A teaching machine has a mock petrol engine, which hides an electric motor. Design its body. The datum is the middle of its underside; x is to the right, y to the back, z up.
1. It stands on two bars, 15 mm wide, at x ±35, with M4 screws at y ±43.
2. A mock fuel tank rests on it at z 90, held by 2.9 mm tapping screws at x 0, y ±30.
3. The motor, 37 mm in diameter, comes in from the right at y -0.4, z 43.3 and ends at x 8. It is carried elsewhere, slides 2 mm each way to set a belt, and must not touch. Its carrier is at x 54.
4. 2.9 mm tapping screws hold a round cover on the left side at y 2, z 62, and a mock drain plug in front at x 17, z 12.
5. The motor's lead leaves downward at x -14.
6. A hand may push the tank's top, at z 132, with 50 N.
7. 20 a year; no money for a mould.

Without a mould, a hollow box with bosses inside is a job for sintered nylon. It needs no draft and no supports, and PA12 takes tapping screws.

The walls are 2.5 mm thick and measure 84 x 72 mm outside. The top stays open, since the tank closes it. The 4 mm base is 100 mm deep and so stands out 14 mm at front and back, which puts the M4 screws where a key reaches them while the tank is off. A push on the tank is worst sideways, where the screws are only 70 mm apart: it lifts one pair with 50 x 132 / 70 = 94 N, or 47 N a screw. Each screw sits 7 mm from the wall and 7 mm from the flange's end, so count on 14 mm of the flange's width for each: 47 x 7 / (14 x 4² / 6) = 8.8 MPa. Sintered PA12 bears over 40 MPa.

The motor's opening is 43 mm in diameter: 3 mm round the motor, of which its sliding uses 2. Cover and drain screws get 8 mm bosses on the inside of the walls, and the tank's screws 9 mm bosses that run into the walls. A 16 mm hole in the base lets the lead out.

The part in build123d (millimetres):

```python
"""Crankcase."""

import math
from typing import NamedTuple
from build123d import *

X, Y, Z = Vector(1, 0, 0), Vector(0, 1, 0), Vector(0, 0, 1)
SIDES = (-1, 1)
ABOVE = (Align.CENTER, Align.CENTER, Align.MIN)
PITCH = {2: 0.4, 3: 0.5, 4: 0.7, 5: 0.8, 6: 1, 8: 1.25, 10: 1.5, 15: 1}  # ISO coarse threads, and the fine one of a KM2 bearing nut
CLEAR = {2: 2.4, 3: 3.4, 4: 4.5, 5: 5.5, 8: 9, 10: 10.5}
TAPPING_PILOT = {2.2: 1.7, 2.9: 2.3}
SHELL = 2.5  # wall of the printed covers
DECK_TOP = 446
BAR_STOCK_H = 20
BEARER_TOP = DECK_TOP + BAR_STOCK_H
ENGINE_U, ENGINE_Y, CRANKCASE, ENGINE_BASE_D, ENGINE_BASE_T = 8, 70, (84, 72, 90), 100, 4
BEARER_U, ENGINE_SCREW_Y, CORNER_R = 35, 43, 5
ENGINE_SCREWS = [(s * BEARER_U, t * ENGINE_SCREW_Y) for s in SIDES for t in SIDES]
FUEL_SCREW_Y = 30
RECOIL_Y = 72
RECOIL_Z = 528
DRAIN_U, DRAIN_Z = 25, 478
SMALL_Y, SMALL_Z = 76, 512
GEARMOTOR_D = 37
GEARMOTOR_OFFSET = 7
BELT_SETTING = 4  # the motor slides so far in its slots
SHAFT_Y = -42
SHAFT_Z = 462
BELT_SPAN = Vector(0, SMALL_Y - SHAFT_Y, SMALL_Z - SHAFT_Z)
BELT_WAY = BELT_SPAN.normalized()
GEARMOTOR_AT = Vector(0, SMALL_Y, SMALL_Z) - BELT_WAY * GEARMOTOR_OFFSET


class Drilling(NamedTuple):
    """A hole made from the point at, along a direction. A blind one ends in the drill's point."""
    at: tuple
    along: Vector
    d: float
    depth: float
    blind: bool = False
    tap: bool = False
    ream: bool = False
    sink: float = 0

    @property
    def core(self):
        return round(self.d - PITCH[self.d], 2) if self.tap else self.d

    @property
    def drilled(self):
        """Depth of the drill's full diameter."""
        return self.depth + (3 * PITCH[self.d] if self.tap and self.blind else 0)


def drill(holes):
    for h in holes:
        with Locations(Plane(h.at, z_dir=h.along)):
            Cylinder(h.d / 2, h.depth, align=ABOVE, mode=Mode.SUBTRACT)
            if h.sink:
                Cone(h.sink / 2, h.d / 2, (h.sink - h.d) / 2, align=ABOVE, mode=Mode.SUBTRACT)
            if h.blind:
                Cylinder(h.core / 2, h.drilled, align=ABOVE, mode=Mode.SUBTRACT)
                with Locations((0, 0, h.drilled)):
                    Cone(h.core / 2, 0, h.core / 2 / math.tan(math.radians(59)), align=ABOVE, mode=Mode.SUBTRACT)


def through(points, d, t, **kind):
    """Holes from the top of a plate of thickness t."""
    return [Drilling((x, y, t), -Z, d, t, **kind) for x, y in points]


def rod(d, z0, z1, at=(0, 0), mode=Mode.ADD):
    with Locations((*at, z0)):
        Cylinder(d / 2, z1 - z0, align=ABOVE, mode=mode)


def bore(d, z0, z1, at=(0, 0)):
    rod(d, z0, z1, at, Mode.SUBTRACT)


long, deep, high = CRANKCASE
motor = GEARMOTOR_AT + Vector(long / 2, -ENGINE_Y, -BEARER_TOP)
recoil = Vector(-long / 2, RECOIL_Y - ENGINE_Y, RECOIL_Z - BEARER_TOP)
drain = Vector(DRAIN_U - ENGINE_U, -deep / 2, DRAIN_Z - BEARER_TOP)
with BuildPart() as case:
    with BuildSketch():
        RectangleRounded(long, ENGINE_BASE_D, 2)
    extrude(amount=ENGINE_BASE_T)
    with BuildSketch(Plane.XY.offset(ENGINE_BASE_T)):
        RectangleRounded(long, deep, CORNER_R)
        RectangleRounded(long - 2 * SHELL, deep - 2 * SHELL, CORNER_R - SHELL, mode=Mode.SUBTRACT)
    extrude(amount=high - ENGINE_BASE_T)
    for s in SIDES:  # bosses for the fuel tank
        rod(9, high - 14, high, (0, s * FUEL_SCREW_Y))
    for place, way in ((recoil, X), (drain, Y)):
        with Locations(Plane(place, z_dir=way)):
            Cylinder(4, 8, align=ABOVE)
    bore(16, 0, ENGINE_BASE_T, (-14, 0))  # way of the motor's lead
    drill(through(ENGINE_SCREWS, CLEAR[4], ENGINE_BASE_T))
    drill([Drilling((0, s * FUEL_SCREW_Y, high), -Z, TAPPING_PILOT[2.9], 14) for s in SIDES])
    drill([Drilling(recoil, X, TAPPING_PILOT[2.9], 8), Drilling(drain, Y, TAPPING_PILOT[2.9], 8)])
    drill([Drilling(motor, -X, GEARMOTOR_D + BELT_SETTING + 2, SHELL)])  # the motor reaches in without touching

result = case.part
```
